- The top surface of a UAV's right wing panel, from 97 to 1,770 mm out from the centreline.
- Datum: the control surfaces' hinge line, and the plane where upper and lower skins meet.
- Leading-edge seam: 246 mm ahead of the hinge line at the root, 156 at the outer end, straight between. Here it is glued to the lower skin's edge, and to a glass tape inside, 0.3 mm thick, that laps both skins and reaches 9 mm back.
- Rear edge: 5 mm ahead of the hinge line.
- Glued to nine ribs, whose tops fall from 28.9 mm at the root to 18.0 at 1,660 out; to the wing tip's spigot at the outer end, 17.2 high; to a spar centred 110 ahead; to two stringers inboard; and to a rear web 9 to 12 ahead.
- Load: air suction at 4 g, and about 10 N m of twist at the root, where the closed section encloses some 7,000 mm².
- Sun, rain, −10 to +40 °C.
- 12 a year, with little money for tools.

Twist is what the skin is there for: 10,000 / (2 × 7,000 × 1) = 0.7 MPa where it is 1 mm thick, and 0.9 round the nose, where it thins to 0.83. That is little even for plain ABS, provided it is glued all round. The skin closes the box, and spar and ribs carry the rest.

Cold asks more of it. ABS shrinks by about 0.00007 per °C more than the spar's aluminium caps. Glued at 20 °C and held at −10, it is stretched by 0.0021, which at a modulus of 2,200 MPa makes 4.6 MPa. ABS bears some 40. Heat presses it instead, with 3.1 MPa at +40 and more in the sun, and so thin a sheet may ripple between its supports: look over the first wing on a hot day.

ABS sheet is vacuum-formed, trimmed and painted. One simple tool serves 12 a year. Straight lines run from root to end, so the tool's surface is ruled and easy to cut.

At the leading edge the skin stands nearly upright. It leans back by about 1.7° at the root and more at the end, so it comes off the tool. The trim leaves 0.09 mm at the seam and at the outer end for epoxy. The same gap at the root stays free of glue, because there the panel comes off the wing's centre section.

There are no openings on this side, so the airflow and the torsion box stay unbroken. White paint keeps it cooler in the sun.

The part in CadQuery (millimetres):

```python
"""Right upper skin."""

import cadquery as cq

THIN_BOND = 0.09
ROOT = 97
PANEL_END = 1770
WING_LE = (246, 156)  # root, tip
WING_RISE = (31, 18.5)
SHROUD = 5
SHROUD_RISE = 8.7
SKIN = 1


def along_span(ends, y):
    return ends[0] + (ends[1] - ends[0]) * (y - ROOT) / (PANEL_END - ROOT)


def upper_curve(y, inset=0):
    """Control points of the wing's upper surface, from the leading edge to the shroud."""
    le, rise = along_span(WING_LE, y), along_span(WING_RISE, y)
    chord = le - SHROUD
    return [
        (le - inset, 0),
        (le - 0.5 - inset, 0.55 * rise - 0.6 * inset),
        (le - 0.2 * chord - 0.2 * inset, 1.45 * rise - 1.2 * inset),
        (le - 0.58 * chord, rise - 0.9 * inset),
        (SHROUD, SHROUD_RISE - 1.02 * inset),
    ]


def trimmed(skin, span):
    """A skin cut back for the epoxy at its seam and its outer end, and as far at the root, which stays unglued."""
    keep = (
        cq.Workplane("XY")
        .box(WING_LE[0] + 1, span[1] - span[0] - 2 * THIN_BOND, 2 * WING_RISE[0] - THIN_BOND, centered=False)
        .translate((0, THIN_BOND - span[1], THIN_BOND))
    )
    return skin.intersect(keep)


def skin_section(y):
    """The section of the right skin at this distance from the centre."""
    outer, inner = upper_curve(y), upper_curve(y, SKIN)
    return (
        cq.Workplane("XZ", origin=(0, -y, 0))
        .bezier(outer)
        .lineTo(*inner[-1])
        .bezier(inner[::-1])
        .close()
        .val()
    )


span = ROOT, PANEL_END
skin = cq.Workplane(obj=cq.Solid.makeLoft([skin_section(y) for y in span], True))

result = trimmed(skin, span)
```
